The front of a slide stainer is what people see, wipe and lean on: allow 100 N downward on its upper ledge, at the middle. Xylene and alcohol get splashed on it. We build 200 a year, and there is no money for a large mould.

Datum: x from the middle, y back, z up from the bench. The side covers end at y = -150, are 1,200 mm apart outside and reach from z = 11 to 120. The floor's front edge is bowed, from y = -176 near the ends to -209 in the middle, and must be hidden. Doors close above the ledge, down to z = 123.

Six ribs, 12 mm thick, will be bonded inside at x = ±200, ±375 and ±540, and stand on the floor.

A control panel, 300 x 93 mm with curved edges, is stuck on from the front. Its lower corners lie at y = -209.5, z = 21, and it leans back by 29°. The board behind it is 7 mm smaller all round and must pass through.

One skin of ABS, vacuum formed in a hollow tool, covers the whole 1,200 mm. A forming tool is cheap enough for 200 a year, where an injection mould of this length is not. Two-pack polyurethane paint outside keeps xylene off the ABS; the inside stays bare for the ribs' adhesive.

The front bows forward by 35 mm toward the middle and so follows the floor's edge. Ledge and ends lean by 2° to leave the tool, and the shoulder's bends have a radius of 8 mm. The wall is drawn as 2.7 mm throughout. It doesn't carry the leaning hand alone: the ribs take the load to the floor. The 388 mm between the two middle ribs is the weak place and needs a load test.

Forming doesn't give an even wall. In the middle some 125 mm of sheet stretches to 280 mm round the section, so it takes a 6 mm sheet to leave 2.7 mm on average: 6 x 125 / 280 = 2.7. The wall stays thicker near the tool's rim and comes out thinner in the narrow fold between ledge and recess, just where the hand leans. Measure it there on the first forming, before the load test, and trim the ribs to the inside as formed.

The control panel lies in a flared recess. Its window is routed 6 mm inside the panel's edge, which leaves a rim for the tape and lets the board through with 1 mm to spare. Two shallow fields are routed near the ends.

The model, in build123d:

```python
"""Fascia."""

from functools import cache
from math import cos, radians, sin, tan
from build123d import *

RIGHT = (1, 0, 0)
FRONT = (0, -1, 0)
UP = (0, 0, 1)
LENGTH = 1200
BASE_Z = 120
FLOOR_Z = 11
COVER_T = 10
SIDE_X = LENGTH / 2 - COVER_T
SEAM_Y = -150
FASCIA_T, FASCIA_DRAFT, BOW, SEAM = 2.7, 2, 35, 0.3
SHOULDER_Y, CREASE, BELLY, CHIN = -167, (-186, 104), (-189, 60), (-177, -4)  # y, z at the ends; in the middle all but the shoulder are BOW further out
LAMP_X, LAMP, LAMP_TILT, LAMP_Y, LAMP_Z = 467, (34, 8), 25, -183, 110.6
PANEL_TILT = 29
PANEL_OUT = (0, -cos(radians(PANEL_TILT)), sin(radians(PANEL_TILT)))
PANEL = Plane((0, -209.5, 21), x_dir=RIGHT, z_dir=PANEL_OUT)
SHIELD = ((150, 81), 90, (142, 42), (115, 0), -3)  # top corner, crown, waist, bottom corner, sag
RECESS_FLOOR, RECESS_R = ((150.5, 81.5), 90.5, (142.5, 42), (115.5, -0.5), -3.5), 2.5
RECESS_MOUTH, RECESS_RUN = ((178, 104), 122, (178, 34), (141, -26), -30), 60


def outline(plane, corners):
    """A polygon; a corner's third number is its radius."""
    with BuildSketch() as sketch:
        with BuildLine():
            Polyline(*[c[:2] for c in corners], close=True)
        make_face()
        for u, v, radius in (c for c in corners if len(c) > 2):
            fillet(sketch.vertices().sort_by_distance((u, v, 0))[0], radius)
    return plane * sketch.sketch


def both_halves(half):
    """The corners of a symmetric outline, from those of its right half."""
    return half + [(-c[0], *c[1:]) for c in half[::-1] if c[0]]


def across_x(x):
    """The sketch plane (y, z) at x."""
    return Plane.YZ.offset(x)


def across_y(y):
    """The sketch plane (x, z) at y."""
    return Plane.XZ.offset(-y)


def across_z(z):
    """The sketch plane (x, y) at z."""
    return Plane.XY.offset(z)


def shield(plane, sizes, radius, inset=0):
    """The control panel's outline: four arcs with rounded corners."""
    top, crown, waist, foot, sag = sizes
    with BuildSketch() as sketch:
        with BuildLine():
            ThreePointArc((-top[0], top[1]), (0, crown), top)
            ThreePointArc((-foot[0], foot[1]), (0, sag), foot)
            mirror(ThreePointArc(top, waist, foot), Plane.YZ)
        make_face()
        if inset:
            offset(amount=-inset, kind=Kind.INTERSECTION)
        fillet(sketch.vertices(), radius)
    return plane * sketch.sketch.face()


def fascia_section(x, wall):
    bow, lean = BOW * (1 - (2 * x / LENGTH) ** 2), tan(radians(FASCIA_DRAFT))
    crease, belly, chin = [(y - bow, z) for y, z in (CREASE, BELLY, CHIN)]
    with BuildSketch() as sketch:
        with BuildLine():
            Polyline(chin, (SEAM_Y + 20, chin[1]), (SEAM_Y + 20, BASE_Z + 20 * lean), (SHOULDER_Y, BASE_Z - (SEAM_Y - SHOULDER_Y) * lean), crease)
            ThreePointArc(crease, belly, chin)
        make_face()
        if wall:
            offset(amount=-wall, kind=Kind.INTERSECTION)
        fillet([v for v in sketch.vertices() if v.Y > BELLY[1] and v.X < SEAM_Y], 8 - wall)
    return across_x(x) * sketch.sketch.face()


@cache
def fascia_body(wall):
    """The bowed front with the panel's flared recess, wall inside the outer skin; it runs on past the trim lines."""
    half, lean = LENGTH / 2 - wall, tan(radians(FASCIA_DRAFT))
    mouth = Plane(PANEL.origin + Vector(FRONT) * RECESS_RUN, x_dir=RIGHT, z_dir=PANEL_OUT)
    with BuildPart(mode=Mode.PRIVATE) as recess:
        loft([shield(PANEL.offset(RECESS_R), RECESS_FLOOR, 4), shield(mouth, RECESS_MOUTH, 16)])
        offset(amount=RECESS_R + wall)
    with BuildPart() as body:
        loft([fascia_section(k * (LENGTH / 4 + 10), wall) for k in range(-2, 3)])
        extrude(outline(across_z(-10), both_halves([(half - 90 * lean, SEAM_Y - 90), (half + 30 * lean, SEAM_Y + 30)])), 150, UP, mode=Mode.INTERSECT)
        fillet([e for e in body.edges() if abs(e.center().X) > SIDE_X and e.center().Y < SEAM_Y + 15 and e.center().Z > 5], 2.8 if wall else 5)
        add(recess.part, mode=Mode.SUBTRACT)
        fillet(body.edges(Select.NEW), wall or 5)
    return body.part


def panel_window():
    return shield(PANEL, SHIELD, 6, inset=6)


def lamp_recesses():
    """The floors of the two shallow fields under the side doors."""
    with BuildSketch(Plane((0, LAMP_Y, LAMP_Z), x_dir=RIGHT, z_dir=(0, -sin(radians(LAMP_TILT)), cos(radians(LAMP_TILT))))) as floors:
        with GridLocations(2 * LAMP_X, 0, 2, 1):
            RectangleRounded(*LAMP, 2.2)
    return floors.sketch


with BuildPart() as fascia:
    add(fascia_body(0))
    add(fascia_body(FASCIA_T), mode=Mode.SUBTRACT)
    split(bisect_by=across_z(FLOOR_Z))
    split(bisect_by=across_y(SEAM_Y - SEAM))
    extrude(panel_window(), FASCIA_T + 1, both=True, mode=Mode.SUBTRACT)
    extrude(lamp_recesses(), 4, mode=Mode.SUBTRACT)

result = fascia.part
```
